- Shell of a flow-regulating valve, carried by its pipe unions; 50,000 a year.
- Heights from the base; x along the flow from the vertical axis.
- Pipe: G1 male, axis at 36, ends at x ±36.
- Below: regulator, M35 x 1, seats at 14; its 25.9 nose reaches 28.2. A 13.95 sleeve shuts upwards at 33.5. Outlet pressure must reach the regulator at 21.5.
- Above: seat ring, spigot 15 x 1.8, floor at 36.5; 20.9 cartridge, its 22.2 collar on a ledge at 55; bonnet, M25 x 1, seats at 59.1. The plug uncovers the outlet from 37.5 to 41.5.
- Stop pin 3 x 4 on the 55 ledge, radius 11.05, rear.
- Scale ring 24.5 x 1, at 64.4 inside the neck's rim; turns with the cartridge and is read at the front.
- Actuator: M30 x 1.5, 58.7 to 65.5.
- Test ports: G1/4, faces 27.5 forward; inlet x -10.6, height 32.5; outlet x 10.6, height 28.5.
- 25 bar, proof 37.5; glycol water, 120 °C.
- Forging tools open along one line, without side punches.

The sleeve shuts at 33.5 and the seat stands at 36.5, which leaves a 3 mm dividing wall with a 13 mm hole. Water must enter under it and leave over it. Each side gets a rounded window, milled straight in from its pipe end: 26.5 to 34.5 high at the inlet, 37.5 to 45.5 at the outlet.

The body is hot forged in CW617N brass, solid, because there are no side punches. The die parts through both axes, so the test bosses draw forwards with 3 degrees of draft. Pipe threads and port faces carry 1 mm of stock. The vertical bores step down inwards from both ends, so every tool enters from outside.

A 1.5 mm drilling joins the outlet bore to the gallery around the regulator. The stop pin's hole lies half in the neck wall. Around the bowl's 35.6 mm seal bore 2.7 mm of brass remains: 3.75 x 35.6/5.4 = 25 MPa at proof pressure.

The part in CadQuery (millimetres):

```python
"""Body."""

import math
import cadquery as cq

G1, G1_4 = (33.25, 2.309), (13.16, 1.337)  # ISO 228: G1 ends for union nuts, which seal at the mouth; G1/4 test ports
ACTUATOR_M = (30, 1.5)
BOWL_M = (35, 1)
BONNET_M = (25, 1)
RUN_OUT = 1.5
SEAL_W = 2
SEAL_STEP = 0.6
EDGE = 0.5
PLAY = 0.1
LENGTH, PIPE_Z, PIPE_D, PIPE_BORE, MOUTH_D = 72, 36, 30, 24, 27.5
BARREL_D, BARREL_X, PIPE_X, THREAD_X = 32, 15, 22.2, 24
BOWL_D, BOWL_Z, SHOULDER_Z, COLUMN_D, COLUMN_Z = 41, 14, 28, 32.6, 33
WAIST_D, WAIST_Z, COLLAR_D, COLLAR_Z, CAP_Z, NECK_Z = 27.2, 54.5, 31, 56.5, 58.7, 65.5
NOTCHES, NOTCH_W, NOTCH_DEPTH = 6, 2, 0.4
PAD_AT, PAD_D, PAD_Y, PAD_ROUND, PAD_BLEND, RIB_X, RIB_W = (8, 44.5), 17, 17.5, 0.6, 1, 14, 2.4
ARROW_AT, ARROW_L, ARROW_W, ARROW_TAIL_W, ARROW_H = (-5.4, 47.6), 6, 4.4, 1.8, 0.6  # shows the way of the flow
PORTS, BOSS_D, BOSS_Y = [(-10.6, 32.5), (10.6, 28.5)], 17.5, 27.5  # x and z of the inlet and the outlet test port
DRAFT, BLEND, BOSS_BLEND, STOCK, END_STOCK = 3, 1.5, 1.2, 1, 2  # of the forging
GALLERY_Z, CHAMBER_D, ROOF_Z = 22, 26, 33.5  # inlet chamber; the sleeve throttles against its turned roof
SEAT_D, SEAT_DEPTH, FLOOR_Z, CAGE_D, LEDGE_Z = 15, 2, 36.5, 21, 55  # cartridge bore, over the dividing wall
PIN_D, PIN_L, PIN_R, PIN_AT = 3, 4, 11.05, 90  # the presetting's stop pin lies half in the body and half in the insert's collar
INDEX_W, INDEX_DEPTH, INDEX_AT = 1, 0.3, -90  # the one notch in the neck's rim, against which the scale is read
WINDOW, WINDOW_R = [(-7, 4.5), (7, 4.5), (5.8, 6.5), (-5.8, 6.5)], 3  # centres and radius of a window's corners, from the pipe's axis
WINDOW_ENDS = {-1: -9.5, 1: 3.5}  # inner end of the inlet window, below that axis, and of the outlet window, above it
SENSE_D, SENSE_X = 1.5, 15.9  # brings the outlet's pressure to the gallery
TAP_D, TAP_DEPTH, TAP_HOLE_DEPTH, TAP_MOUTH_D = 11.8, 10, 12.5, 14.4  # G1/4 holes
TAPPING_D, TAPPING_AT, TAPPING_Y = 2.5, (4.3, 1.5), 7  # from each G1/4 hole into its pipe end
FORGED_R = 2
SEAT_BORE = 13
INSERT_COLLAR = (22.2, PIN_L)
SCALE_T = 1
SCALE_Z = NECK_Z - PLAY - SCALE_T
BONNET_Z = LEDGE_Z + INSERT_COLLAR[1] + PLAY


def section(outline):
    """The half section of a turned shape, in the XZ plane."""
    return cq.Workplane("XZ").polyline([(d / 2, z) for d, z in outline]).close()


def ring(outline):
    """A solid of revolution about Z, from its whole half section."""
    return section(outline).revolve(360, (0, 0, 0), (0, 1, 0))


def turn(outline):
    """A solid of revolution about Z; its ends are flat."""
    ends = [(0, z) for d, z in (outline[-1], outline[0]) if d]
    return ring(outline + ends)


def groove(mouth, root, z, width):
    return ring([(mouth, z), (root, z), (root, z + width), (mouth, z + width)])


def minor(thread):
    return thread[0] - thread[1]


def seal_bore(thread):
    return thread[0] + SEAL_STEP


def socket(thread, mouth, depth, way):
    """The hole for a threaded plug with an O-ring behind its thread: lead-in, seal bore, thread and run-out."""
    d, bore = thread[0], seal_bore(thread)
    steps = [(bore + 0.6, 0), (bore, 0.4), (bore, SEAL_W), (d, SEAL_W), (d, depth - RUN_OUT), (minor(thread), depth - RUN_OUT), (minor(thread), depth)]
    return [(d, mouth + way * z) for d, z in steps]


PIPE_END = [(MOUTH_D + 2, LENGTH / 2), (G1[0], LENGTH / 2 - 1.9), (G1[0], THREAD_X)]
PIPE_HOLE = [(MOUTH_D, LENGTH / 2), (PIPE_BORE, LENGTH / 2 - 2), (PIPE_BORE, BARREL_X)]
NECK_END = [(ACTUATOR_M[0] - 2, NECK_Z), (ACTUATOR_M[0], NECK_Z - 0.6), (ACTUATOR_M[0], CAP_Z), (COLLAR_D, CAP_Z), (COLLAR_D, COLLAR_Z)]
NECK_RELIEF = (ACTUATOR_M[0], ACTUATOR_M[0] - 2, CAP_Z, 1.6)
NECK_HOLE = [(BONNET_M[0] + 2 * PLAY, NECK_Z), (BONNET_M[0] + 2 * PLAY, SCALE_Z - PLAY), (BONNET_M[0], SCALE_Z - PLAY), (BONNET_M[0], BONNET_Z + RUN_OUT), (minor(BONNET_M), BONNET_Z + RUN_OUT),
             (minor(BONNET_M), BONNET_Z), (INSERT_COLLAR[0] + 2 * PLAY, BONNET_Z), (INSERT_COLLAR[0] + 2 * PLAY, LEDGE_Z), (CAGE_D + 0.6, LEDGE_Z), (CAGE_D, LEDGE_Z - 0.8),
             (CAGE_D, FLOOR_Z), (SEAT_D, FLOOR_Z), (SEAT_D, FLOOR_Z - SEAT_DEPTH)]
BOWL_HOLE = socket(BOWL_M, BOWL_Z, GALLERY_Z - BOWL_Z, 1) + [(CHAMBER_D + 0.8, GALLERY_Z), (CHAMBER_D, GALLERY_Z + 0.8), (CHAMBER_D, ROOF_Z)]
TAPPINGS = [(x + way * TAPPING_AT[0], z + TAPPING_AT[1]) for (x, z), way in zip(PORTS, (-1, 1))]


def boss(at, d, height):
    """A round boss with draft, from the parting plane towards -Y."""
    foot = d / 2 + height * math.tan(math.radians(DRAFT))
    return (
        cq.Workplane("XY", origin=(at[0], 0, at[1]))
        .polyline([(0, 0), (foot, 0), (d / 2, -height), (0, -height)])
        .close()
        .revolve(360, (0, 0, 0), (0, -1, 0))
    )


def blend(part, tool, radius):
    """Adds a solid and rounds the edges along which it meets the part."""
    old = cq.Compound.makeCompound(part.edges().vals() + tool.edges().vals())
    return (
        part.union(tool)
        .edges()
        .filter(lambda e: old.distance(cq.Vertex.makeVertex(*e.positionAt(0.5).toTuple())) > 1e-3)
        .fillet(radius)
    )


def arrow_outline(grow):
    """The arrow's corners, with its sides moved out."""
    slope = math.atan2(ARROW_W, ARROW_L)
    tip = ARROW_L / 2 + grow / math.sin(slope)
    tail = ARROW_TAIL_W / 2 + grow
    half = [(-ARROW_L / 2 - grow, tail), (-grow, tail), (-grow, (tip + grow) * math.tan(slope))]
    return [(x, -z) for x, z in half] + [(tip, 0)] + half[::-1]


def make_forging():
    """The body as forged: parted in the XZ plane, with stock on its four ends and the two bosses."""
    column = [(0, BOWL_Z - 5), (BOWL_D, BOWL_Z - 5), (BOWL_D, SHOULDER_Z), (COLUMN_D, COLUMN_Z), (WAIST_D, WAIST_Z),
              (COLLAR_D, COLLAR_Z), (COLLAR_D + 2 * STOCK, COLLAR_Z + 1.1), (COLLAR_D + 2 * STOCK, NECK_Z + 5), (0, NECK_Z + 5)]
    arm = [(BARREL_D, BARREL_X - 1), (PIPE_D, BARREL_X + 1.5), (PIPE_D, PIPE_X), (G1[0], THREAD_X), (G1[0] + 2 * STOCK, THREAD_X + 1.2),
           (G1[0] + 2 * STOCK, LENGTH / 2 + 5), (0, LENGTH / 2 + 5)]
    upright = (
        cq.Sketch()
        .polygon([(d / 2, z) for d, z in column + column[:1]])
        .vertices(cq.selectors.BoxSelector((0, SHOULDER_Z - 1, -1), (BOWL_D, COLUMN_Z + 1, 1)))
        .fillet(5)
        .reset()
        .vertices(cq.selectors.BoxSelector((0, WAIST_Z - 1, -1), (BOWL_D, WAIST_Z + 1, 1)))
        .fillet(FORGED_R)
        .reset()
    )
    forging = cq.Workplane("XZ").placeSketch(upright).revolve(360, (0, 0, 0), (0, 1, 0))

    pipe_points = [(-x, -d / 2) for d, x in arm[::-1]] + [(x, -d / 2) for d, x in arm]
    pipe = (
        cq.Sketch()
        .polygon(pipe_points + pipe_points[:1])
        .vertices(cq.selectors.BoxSelector((-BARREL_X - 2, -BARREL_D, -1), (BARREL_X + 2, 0, 1)))
        .fillet(3)
        .reset()
    )
    barrel = cq.Workplane("XZ", origin=(0, 0, PIPE_Z)).placeSketch(pipe).revolve(360, (0, 0, 0), (1, 0, 0))
    forging = blend(forging, barrel, BLEND)

    for port in PORTS:
        forging = blend(forging, boss(port, BOSS_D, BOSS_Y + STOCK), BOSS_BLEND)

    pad = boss(PAD_AT, PAD_D, PAD_Y).faces("<Y").edges().fillet(PAD_ROUND).mirror("XZ", union=True)
    forging = blend(forging, pad, PAD_BLEND)

    arrow = (
        cq.Workplane("XZ", origin=(ARROW_AT[0], 0, ARROW_AT[1]))
        .polyline(arrow_outline(COLUMN_D / 2 * math.tan(math.radians(DRAFT))))
        .close()
        .workplane(offset=COLUMN_D / 2)
        .polyline(arrow_outline(0))
        .close()
        .loft(ruled=True)
        .intersect(turn([(COLUMN_D + 2 * ARROW_H, COLUMN_Z), (WAIST_D + 2 * ARROW_H, WAIST_Z)]))
        .mirror("XZ", union=True)
    )
    rib = cq.Workplane("XY", origin=(RIB_X, 0.5 - BARREL_D / 2, PIPE_Z + 2)).cylinder(5, RIB_W / 2)
    die = (
        cq.Workplane("XZ", origin=(0, 0, (BOWL_Z + NECK_Z) / 2))
        .rect(LENGTH + 2 * END_STOCK, NECK_Z - BOWL_Z + 2 * END_STOCK)
        .extrude(BOSS_Y + 2 * STOCK, both=True, taper=DRAFT)
    )
    return forging.union(arrow).union(rib).intersect(die)


body = (
    make_forging()
    .cut(cq.Workplane("XY", origin=(0, 0, BOWL_Z - 5)).box(50, 50, 5, centered=(True, True, False)))
    .cut(ring(NECK_END + [(40, COLLAR_Z), (40, NECK_Z + 5), (0, NECK_Z + 5), (0, NECK_Z)]))
    .cut(groove(*NECK_RELIEF))
    .cut(turn(NECK_HOLE))
    .cut(turn(BOWL_HOLE))
    .cut(turn([(SEAT_BORE, ROOF_Z), (SEAT_BORE, FLOOR_Z)]))
)

for way, end in WINDOW_ENDS.items():
    waste = [(0, BARREL_X)] + PIPE_HOLE[::-1] + PIPE_END + [(40, THREAD_X), (40, LENGTH), (0, LENGTH)]
    body = body.cut(
        cq.Workplane("XZ", origin=(0, 0, PIPE_Z))
        .polyline([(way * x, d / 2) for d, x in waste])
        .close()
        .revolve(360, (0, 0, 0), (1, 0, 0))
    )
    body = body.cut(
        cq.Workplane("YZ", origin=(end, 0, 0))
        .polyline([(way * y, PIPE_Z + way * z) for y, z in WINDOW])
        .close()
        .offset2D(WINDOW_R)
        .extrude(way * BARREL_X - end)
    )

mouths = cq.Workplane("XZ", origin=(0, -BOSS_Y, 0))
body = (
    body.cut(mouths.pushPoints(PORTS).circle(BOSS_D / 2 + 1).extrude(2 * STOCK))
    .copyWorkplane(mouths)
    .pushPoints(PORTS)
    .cskHole(seal_bore(G1_4), TAP_MOUTH_D, 90, SEAL_W)
    .pushPoints(PORTS)
    .hole(G1_4[0], TAP_DEPTH)
    .pushPoints(PORTS)
    .hole(TAP_D, TAP_HOLE_DEPTH)
)

tappings = cq.Workplane("XZ", origin=(0, -TAPPING_Y, 0)).pushPoints(TAPPINGS).circle(TAPPING_D / 2).extrude(10)
sense = cq.Workplane("XY", origin=(SENSE_X, 0, GALLERY_Z)).circle(SENSE_D / 2).extrude(3)
notches = (
    cq.Workplane("XY", origin=(0, 0, COLLAR_Z - EDGE))
    .polarArray(COLLAR_D / 2 - NOTCH_DEPTH + NOTCH_W / 2, 30, 360, NOTCHES)
    .circle(NOTCH_W / 2)
    .extrude(CAP_Z - COLLAR_Z + EDGE)
)
pin = (
    cq.Workplane("XY", origin=(0, 0, LEDGE_Z))
    .polarArray(PIN_R, PIN_AT, 360, 1)
    .circle(PIN_D / 2)
    .extrude(NECK_Z - LEDGE_Z)
)
index = (
    cq.Workplane("XY", origin=(0, 0, NECK_Z - INDEX_DEPTH))
    .transformed(rotate=(0, 0, INDEX_AT))
    .box(COLLAR_D, INDEX_W, INDEX_DEPTH, centered=(False, True, False))
)
body = body.cut(tappings).cut(sense).cut(notches).cut(pin).cut(index)

result = body
```
